Dust and fingers must be kept off a moving optical head's camera, projectors and boards, which give off about 42 W. They sit on an upright plate 250 mm wide, 330 mm high and 12 mm thick. Heights are from the plate's lower edge: M4 threads in its side edges lie at 85 and 315 mm, mid-thickness, and the camera's socket ends at 308 mm. The parts reach 92 mm ahead of the plate and up to 122 mm to the side. Cables come down from above, onto the camera and to its right, and a 60 mm fan with its own finger guard, and M4 screws on a 50 mm square, cools the space. To keep clear of a hand guard, nothing at full width may hang below 40 mm. The head is accelerated hard all day, so grams count; 300 a year.

A light box, open at the back and below, covers all this. It is laser-cut from 1.5 mm 5052, which bends without cracking, then folded and powder coated. It weighs about 0.69 kg, or 0.72 kg with its rubber strips; in steel it would be 2 kg, carried by every axis.

Front and sides are one U, 250 mm wide inside, that slips over the plate's edges and is held by two screws a side. The front stands 117 mm ahead of the plate, which leaves room for leads in front of the lens. A top flange folds back over the box at 335 mm, above the camera's socket.

The top has a 54 mm fan hole on the left. In the middle and on the right two slots, open to the back, let the cover come off forward with only the fan's lead unplugged. The camera's is 50 mm wide, so that a long plug can stand up through the top; the board's is 24 mm wide. A single notch for all the cables would be 140 mm wide and lie open above the camera and a board, up to 73 mm ahead of the plate, and let in dust and fingers; rubber across it would sag by about a centimetre between its slits. So each slot has its own strip of 2 mm rubber, 95 mm long and 70 or 44 mm wide, bonded on top and slit down the middle from the back edge to the cables; the board's cables lie one behind the other in their slit. Where the camera's plug stands up through its strip, the slit ends in a hole cut to the plug's outline, or the plug would prop the flaps open. The flaps reach in 25 mm at most and sag by less than 1 mm. The two strips add about 26 g. The lower edge is at 40 mm, right at the limit, and the open underside lets the fan's air through.

The model, in FreeCAD:

```python
"""Head cover, placed as in the machine: the plate's lower edge is at z = 1005, its middle at x = 0, and the front faces -Y."""

import FreeCAD as App
import Part
from FreeCAD import Vector

X, Z = Vector(1, 0, 0), Vector(0, 0, 1)
CLEAR = {2.5: 2.9, 3: 3.4, 4: 4.5, 5: 5.5, 6: 6.6, 8: 9, 10: 11}
SHEET = 1.5
RAIL_20_TOP = 30
RAIL_15_TOP = 28
OPTIC_Y = -200
BRIDGE_Y = 22
BRIDGE = (80, 120)
BRIDGE_FRONT = BRIDGE_Y - BRIDGE[0] / 2
X_FACE = BRIDGE_FRONT - 15
CARRIAGE_Y = (X_FACE - RAIL_20_TOP - 30, X_FACE - RAIL_20_TOP)
Z_PLATE_Y = (CARRIAGE_Y[0] - RAIL_15_TOP - 10, CARRIAGE_Y[0] - RAIL_15_TOP)
HEAD_Y = (Z_PLATE_Y[0] - 12, Z_PLATE_Y[0])
HEAD_W = 250
COVER_FRONT, COVER_Z, COVER_SCREW_ZS, HEAD_FAN_AT = OPTIC_Y - 60, (1045, 1340), (1090, 1320), (-80, -205)
CABLE_SLOTS = [(0, 50), (96, 24)]  # x and width: the camera's and the board's


def on_x(x, spots):
    return [Vector(x, y, z) for y, z in spots]


def on_z(z, spots):
    return [Vector(x, y, z) for x, y in spots]


def about(middle, size):
    return middle - size / 2, middle + size / 2


def grid(middle, pitch):
    return [(a, b) for a in about(middle[0], pitch[0]) for b in about(middle[1], pitch[1])]


def rounded(start, end, r, middles):
    """A box from corner to corner, with a radius on the edges that have these middles."""
    size = Vector(*end) - Vector(*start)
    box = Part.makeBox(size.x, size.y, size.z, Vector(*start))
    edges = [e for e in box.Edges if any(e.CenterOfMass.distanceToPoint(Vector(*m)) < 0.01 for m in middles)]
    return box.makeFillet(r, edges)


def drill(points, face, d, depth):
    """Holes into the face that looks along `face`."""
    return [Part.makeCylinder(d / 2, depth, p, face * -1) for p in points]


half, (low, top) = HEAD_W / 2 + SHEET, COVER_Z
back = HEAD_Y[1]

# Front and sides, with an inner bend radius of one thickness
wall_top = top - 3.5
middle_z = (low + wall_top) / 2
inside, inner_front = half - SHEET, COVER_FRONT + SHEET
outer = rounded((-half, COVER_FRONT, low), (half, back, wall_top), 2 * SHEET,
                [(x, COVER_FRONT, middle_z) for x in (-half, half)])
inner = rounded((-inside, inner_front, low), (inside, back + 1, wall_top), SHEET,
                [(x, inner_front, middle_z) for x in (-inside, inside)])
walls = outer.cut(inner)

# Top flange, bent back from the front
end = half - 3.5
flange_low = top - 4 * SHEET
outer = rounded((-end, COVER_FRONT, flange_low), (end, back, top), 2 * SHEET, [(0, COVER_FRONT, top)])
inner = rounded((-end - 1, inner_front, flange_low - 1), (end + 1, back + 1, top - SHEET), SHEET,
                [(0, inner_front, top - SHEET)])
flange = outer.cut(inner)

cover = walls.fuse(flange).removeSplitter()

cuts = []
for x, wide in CABLE_SLOTS:  # open to the back; a slit rubber strip is bonded over each
    left, right = about(x, wide)
    front, rear = about(back, 170)
    cuts.append(rounded((left, front, top - SHEET), (right, rear, top), 10,
                        [(u, front, top - SHEET / 2) for u in (left, right)]))
cuts += drill([Vector(*HEAD_FAN_AT, top)], Z, 54, SHEET)
cuts += drill(on_z(top, grid(HEAD_FAN_AT, (50, 50))), Z, CLEAR[4], SHEET)
cuts += drill(on_x(half, [(sum(HEAD_Y) / 2, z) for z in COVER_SCREW_ZS]), X, CLEAR[4], 2 * half)

result = cover.cut(cuts).removeSplitter()
Part.show(result)
```
